Beginners fly this small quadcopter into furniture, so its four Ø32 propellers, on a 37 mm square, need a light bumper that pulls off by hand once the propellers are removed. In mm from the floor, the blades sweep from 20.2 to 22.1 on Ø3.2 hubs; round each shaft the body offers a Ø7.4 sleeve from 14.5 to 16, chamfered 0.3 at its top and with free room round it, to 5.25 from the shaft toward the craft's centre and without limit outward, with a rib 1 wide that reaches 4.2 from the shaft toward the craft's centre. On the outer side there is a springy bar with its underside at 12.9 and its inner face 4.85 from the shaft, over a window 4.7 wide, and behind it a groove 3.3 wide, open from above down to 11, whose floor is 4.0 from the shaft; the whole craft must stay within 90 square and 30 high, and 100,000 are built a year.

Low mass and some give in a bump suggest one open ring in polypropylene. It is a 1.2 mm rod, and its inner face runs 4.6 mm outside the blade tips on each lobe. The guard measures 80.7 mm across and reaches 27 mm high.

Two 1.1 mm struts leave each collar below the blades, then rise outside them with about 2.3 mm to spare. They thicken to about 1.4 mm at the collar, where a knock on the ring bends them most. The injection mould parts along the middle of ring and struts, so round rods need no slides.

Each collar is bored 7.37 mm, with four crush ribs on 7.28 mm to keep the grip if it comes out large. A 7.6 mm mouth leads it onto the sleeve. A tongue 3 mm wide runs down the groove, and its barb reaches 0.25 mm under the bar; a 45 degree ramp lets it go again by hand.

The part in CadQuery (millimetres):

```python
"""Guard."""

import math
import cadquery as cq

PITCH = 37  # between neighbouring shafts
POD_AT = PITCH / math.sqrt(2)  # centre to a shaft
CORNERS = (45, -45, -135, 135)  # front left, front right, rear right, rear left
DRAFT = 1
PLAY, GAP, LEAD_IN = 0.1, 0.2, 0.3  # play where one side springs, gap where neither does
SHOULDER_Z = 14.5
SLEEVE_R = 3.7
SLEEVE_TOP = 16
KEY_W, KEY_R = 1, 4.3  # width of the body's rib, and how far from the shaft its slot under the collar's nose reaches
GROOVE_R = 4
LOOP_IN = 4.85
LOOP_OUT = 5.55
WINDOW_TOP = 12.9
BARB = 0.25  # how far the barb reaches under the body's springy bar
RING_R, RING_D, RING_Z = 21.2, 1.2, 21.8  # each lobe is a circle about its shaft
HUMP_AT, HUMP_Z = 33.6, 26.4
HUMP_END = 11  # a hump runs out this many degrees round the lobe
STRUT_D, STRUT_Z, STRUT_SLOPE = 1.1, 15.3, 63
STRUT_JOINS = 0.38  # share of the hump's lower arc at which a strut meets it
STRUT_BEND, KNUCKLE, KNUCKLE_IN = 8, 1, 1.2
ROOT_D, ROOT_L = 1.5, 4.5  # a strut thickens toward its collar
COLLAR_R, COLLAR_TOP, COLLAR_HOLE = 4.4, 16.8, 5.1
COLLAR_GRIP = 0.03  # on the sleeve
COLLAR_MOUTH = 7.6  # with the sleeve's chamfer it draws a collar in from 0.4 aside, while struts and ring give
RIB_GRIP, COLLAR_RIBS = 0.12, 4  # crush ribs keep the grip when the collar comes out large
NOSE_R, NOSE_W, NOSE_ROOT = 5.15, 1.2, 4.2
TONGUE_W, TONGUE_END = 3, 11.4
CREST_Z = WINDOW_TOP - BARB - PLAY  # of the barb, under a 45 degree ramp that lets go at about 2 N


def tan(degrees):
    return math.tan(math.radians(degrees))


def on_arms(body):
    """A copy of the body at each shaft, with its x pointing outward."""
    places = [cq.Location((0, 0, 0), (0, 0, 1), corner) * cq.Location((POD_AT, 0, 0)) for corner in CORNERS]
    return cq.Workplane("XY").newObject([body.val().moved(place) for place in places])


def crush_ribs(diameter, count, low, high):
    """Sharp ribs round a bore, their edges on that diameter."""
    return (
        cq.Workplane("XY", origin=(0, 0, low))
        .polarArray(diameter / 2 + LEAD_IN, 180 / count, 360, count)
        .polygon(4, 2 * LEAD_IN)
        .extrude(high - low + PLAY)
    )


def ring_arcs():
    """An eighth of the ring's centre line, from a hump to a diagonal: a level hollow, two arcs that fall, and the level lobe."""
    half = PITCH / 2
    hollow = ((HUMP_AT - half) ** 2 + half ** 2 - RING_R ** 2) / (2 * (RING_R - HUMP_AT + half))
    meet = -math.degrees(math.asin(half / (RING_R + hollow)))

    def on_lobe(turn, z):
        angle = math.radians(turn)
        return cq.Vector(half + RING_R * math.cos(angle), half + RING_R * math.sin(angle), z)

    def along(turn):
        angle = math.radians(turn)
        return cq.Vector(-math.sin(angle), math.cos(angle), 0)

    top, low = on_lobe(meet, HUMP_Z), on_lobe(HUMP_END, RING_Z)
    chord, both = low - top, along(meet) + along(HUMP_END)
    reach = chord.dot(chord) / (chord.dot(both) + math.sqrt(chord.dot(both) ** 2 + (4 - both.dot(both)) * chord.dot(chord)))
    middle = (top + low + (along(meet) - along(HUMP_END)) * reach) * 0.5
    arcs, start, heading = [], cq.Vector(HUMP_AT, 0, HUMP_Z), along(0)
    for end in (top, middle, low, on_lobe(45, RING_Z)):
        arcs.append(cq.Edge.makeTangentArc(start, heading, end))
        start, heading = end, arcs[-1].tangentAt(1)
    return arcs


def strut_line():
    """A strut along x from its collar: level, up in a wide bend, and over a knuckle into the ring."""
    end = ring_arcs()[2].positionAt(STRUT_JOINS)
    knee = end.x - KNUCKLE_IN
    foot = knee - (end.z - STRUT_Z) / tan(STRUT_SLOPE)
    run, rise = math.cos(math.radians(STRUT_SLOPE)), math.sin(math.radians(STRUT_SLOPE))
    bend, knuckle = STRUT_BEND * tan(STRUT_SLOPE / 2), KNUCKLE * tan(STRUT_SLOPE / 2)  # from corner to arc
    return (
        cq.Workplane("XZ", origin=(0, end.y, 0))
        .moveTo(PITCH / 2 + SLEEVE_R - 0.4, STRUT_Z)
        .lineTo(foot - bend, STRUT_Z)
        .tangentArcPoint((foot + bend * run, STRUT_Z + bend * rise), relative=False)
        .lineTo(knee - knuckle * run, end.z - knuckle * rise)
        .tangentArcPoint((knee + knuckle, end.z), relative=False)
        .lineTo(end.x, end.z)
        .wire()
        .val()
    )


def rod(path, diameter):
    """A round rod along a path that starts level."""
    start = cq.Plane(path.positionAt(0), (0, 0, 1), path.tangentAt(0))
    return cq.Workplane(start).circle(diameter / 2).sweep(path, transition="transformed")


def collar():
    """A cap for the sleeve, with its nose toward the body and its tongue outside."""
    back, face = GROOVE_R + PLAY / 2, LOOP_IN - PLAY / 2
    tip, crest = (face - 0.2, TONGUE_END), (LOOP_IN + BARB, CREST_Z - PLAY)
    sector = (
        cq.Workplane("XY", origin=(0, 0, TONGUE_END))
        .center(LOOP_OUT / 2, 0)
        .rect(LOOP_OUT, TONGUE_W)
        .extrude(SLEEVE_TOP - TONGUE_END, taper=-DRAFT)
    )
    tongue = (
        cq.Workplane("XZ")
        .moveTo(*crest)
        .lineTo(LOOP_IN + BARB, CREST_Z + PLAY)
        .lineTo(face, WINDOW_TOP + PLAY / 2)
        .lineTo(face - 0.05, SHOULDER_Z - 0.3)
        .lineTo(COLLAR_R - 0.1, SLEEVE_TOP)
        .lineTo(back - (SLEEVE_TOP - TONGUE_END) * tan(DRAFT), SLEEVE_TOP)
        .lineTo(back, TONGUE_END)
        .lineTo(*tip)
        .radiusArc(crest, -3)  # lead-in
        .close()
        .revolve(360, (0, 0, 0), (0, 1, 0))
        .intersect(sector)
    )
    nose = (
        cq.Workplane("XY", origin=(0, 0, SHOULDER_Z))
        .polyline([(-NOSE_R, -NOSE_W / 2), (-SLEEVE_R, -NOSE_ROOT / 2), (-SLEEVE_R, NOSE_ROOT / 2), (-NOSE_R, NOSE_W / 2)])
        .close()
        .extrude(COLLAR_TOP - SHOULDER_Z)
        .edges("|Z and <X")
        .fillet(0.6)
    )
    return (
        cq.Workplane("XY", origin=(0, 0, SHOULDER_Z))
        .circle(COLLAR_R)
        .extrude(COLLAR_TOP - SHOULDER_Z)
        .union(nose)
        .edges(">Z")
        .fillet(0.45)
        .union(tongue)
    )


def make_guard():
    path = strut_line()
    eighth, strut = rod(cq.Wire.assembleEdges(ring_arcs()), RING_D), rod(path, STRUT_D)
    ribs = crush_ribs(2 * SLEEVE_R - RIB_GRIP, COLLAR_RIBS, SHOULDER_Z, SLEEVE_TOP)
    root = cq.Solid.makeCone(ROOT_D / 2, (STRUT_D - PLAY) / 2, ROOT_L, path.positionAt(0), cq.Vector(1, 0, 0))
    side = eighth.union(strut).union(cq.Workplane(obj=root)).mirror("XZ", union=True)

    key = cq.Workplane("XY", origin=(-KEY_R, 0, SHOULDER_Z)).box(
        1, KEY_W + 2 * PLAY, SLEEVE_TOP - SHOULDER_Z, centered=(False, True, False)
    )
    hole = cq.Workplane("XY", origin=(0, 0, SHOULDER_Z)).circle(COLLAR_HOLE / 2).extrude(COLLAR_TOP - SHOULDER_Z)
    bore = (
        cq.Workplane("XY", origin=(0, 0, SHOULDER_Z))
        .circle(SLEEVE_R - COLLAR_GRIP / 2)
        .extrude(SLEEVE_TOP - SHOULDER_Z)
        .union(hole)
        .union(key)
    )
    mouth = cq.Solid.makeCone(COLLAR_MOUTH / 2, COLLAR_MOUTH / 2 - GAP, GAP, cq.Vector(0, 0, SHOULDER_Z), cq.Vector(0, 0, 1))

    guard = side
    for turn in (90, 180, 270):
        guard = guard.union(side.rotate((0, 0, 0), (0, 0, 1), turn))
    return (
        guard.union(on_arms(collar()))
        .cut(on_arms(bore))
        .union(on_arms(ribs))
        .cut(on_arms(cq.Workplane(obj=mouth)))  # lead-in, over the ribs' ends too
    )


result = make_guard()
```
